Needed: 640 a year of the piece that joins one levelling foot of a robot track to a concrete floor.

Datum: the axis of the levelling stud, and the floor.
- The stud stands on the piece with a flat tip of 24 mm diameter. An M12 screw comes down through the stud and ties it to the piece.
- The site sets two M16 anchors for each foot.
- Pull on the stud: up to 16 kN upward. Push: up to 20 kN.
- The track's beam lies from 115 to 215 mm inward of the stud. The piece must not rock about the line through its anchors.
- A lock nut on the stud, 46 mm across flats, has its underside 35 mm above the floor and may come down 10 mm.
- The nut locks against the foot plate, which is welded under the beam and in whose thread the stud turns. The foot plate is 110 mm wide, reaches from 55 mm outward to 225 mm inward of the stud, and has its underside 50 mm above the floor; it comes down with the nut.
- Outward of the stud there is room for 135 mm.
- People walk past, and the floor is dusty.

The plate is bent upward between its anchors, so they should be close together yet leave room for tools beside the nut. I set them 200 mm apart, in 18 mm holes. With 16 kN in the middle the moment is 16,000 x 200 / 4 = 0.8 kN m. A bar 130 wide and 20 thick, less the 12 mm thread, sees about 100 MPa, which S235 bears. At 20 mm it also stays below the lowered nut.

The bar alone could rock about the anchors' line. A tongue therefore runs inward, narrowing from 110 to 50 mm and ending 200 mm from the stud, under the beam.

The outline is cut from plate, so the tee shape needs no extra step. A seat 25 mm across and 3 deep centres the stud's tip, and 17 mm of M12 thread remain below it. The top edge has a 2 mm chamfer for passing feet.

The model, in CadQuery:

```python
"""Floor plate. A tee: the anchors go through its bar, and its tongue runs in under the foot plate, so that it doesn't rock about the line of the anchors."""

import cadquery as cq

FOOT_W = 110
FLOOR_L, FLOOR_W, FLOOR_T, FLOOR_R = 250, 130, 20, 6
TONGUE_ROOT, TONGUE_TIP, TONGUE_REACH = FOOT_W, 50, 200  # it ends under the beam
PLATE_EDGE = 2
ANCHOR_D, ANCHOR_PITCH = 18, 200  # for M16 anchors, which are set on site
STUD_SEAT = 3
STUD_SEAT_D = 25

FLOOR_HALF = [(FLOOR_L / 2, -FLOOR_W / 2), (FLOOR_L / 2, FLOOR_W / 2), (TONGUE_ROOT / 2, FLOOR_W / 2), (TONGUE_TIP / 2, TONGUE_REACH)]
FLOOR_OUTLINE = FLOOR_HALF + [(-x, y) for x, y in FLOOR_HALF[::-1]]

result = (
    cq.Workplane("XY")
    .polyline(FLOOR_OUTLINE)
    .close()
    .extrude(FLOOR_T)
    .edges("|Z")
    .fillet(FLOOR_R)
    .faces(">Z")
    .edges()
    .chamfer(PLATE_EDGE)
    .faces(">Z")
    .workplane(origin=(0, 0, FLOOR_T))
    .pushPoints([(-ANCHOR_PITCH / 2, 0), (ANCHOR_PITCH / 2, 0)])
    .hole(ANCHOR_D)
    .faces(">Z")
    .workplane(origin=(0, 0, FLOOR_T))
    .cboreHole(12, STUD_SEAT_D, STUD_SEAT)
)
```
